Wanted: the spring that keeps a gate contact pressed on a silicon wafer for the life of a sealed capsule.

It lives in a ring groove between radii 20 and 27 mm. Above it is the groove's flat copper floor. Below it is a steel seat ring from radius 20.2 to 25 mm, which passes the force on. The gap between floor and seat is 1.2 mm, give or take 0.05 mm after assembly. Over that whole range the force must stay between 250 and 350 N, evenly round the ring. The capsule holds dry nitrogen and warms to about 125 °C. It cannot be reopened.

Output is 5,000 capsules a year, with one spring in each.

A gap of 1.2 mm has no room for coils, but a single disc spring fits and loads the full circle evenly. It is 0.8 mm thick, 45 mm inside and 53.4 mm outside, so its rim clears the groove's wall by 0.3 mm. The inner edge stands on the steel seat and the outer edge on the copper floor.

Its free height is 1.6 mm. Fitting it takes up 0.4 mm, half of its cone. The disc-spring formula puts the force at about 310 N and the rate near 500 N/mm, so 0.05 mm of error costs about 25 N. That stays in the band, but is still to be measured.

The same formula gives some 640 MPa, more than annealed steel holds. I use 420 stainless, blanked, coned and trimmed while soft, then hardened between cones that set the height.

The model, in build123d:

```python
"""Gate spring."""

from build123d import *

HEIGHT = 26
SPRING_IN_R, SPRING_R, SPRING_T, SPRING_FREE = 22.5, 26.7, 0.8, 1.6  # 1.2 high as fitted, about 310 N


def pressed(line, thickness):
    """A round pressing of even thickness about its middle line."""
    with BuildPart() as part:
        with BuildSketch(Plane.XZ):
            trace(Plane.XZ.to_local_coords(line).edges(), line_width=thickness)
            split(bisect_by=Plane.YZ)
        revolve(axis=Axis.Z)
    return part.part


def spring_line(inner_r, outer_r):
    slope = (SPRING_FREE - SPRING_T) / (SPRING_R - SPRING_IN_R)
    with BuildLine(Plane.XZ) as line:
        Line(*[(r, SPRING_T / 2 + (r - SPRING_IN_R) * slope) for r in (inner_r, outer_r)])
    return line.line


with BuildPart() as part:
    add(pressed(spring_line(SPRING_IN_R, SPRING_R + 1), SPRING_T))
    Cylinder(SPRING_R, HEIGHT, mode=Mode.INTERSECT)  # trimmed after coning

result = part.part
```
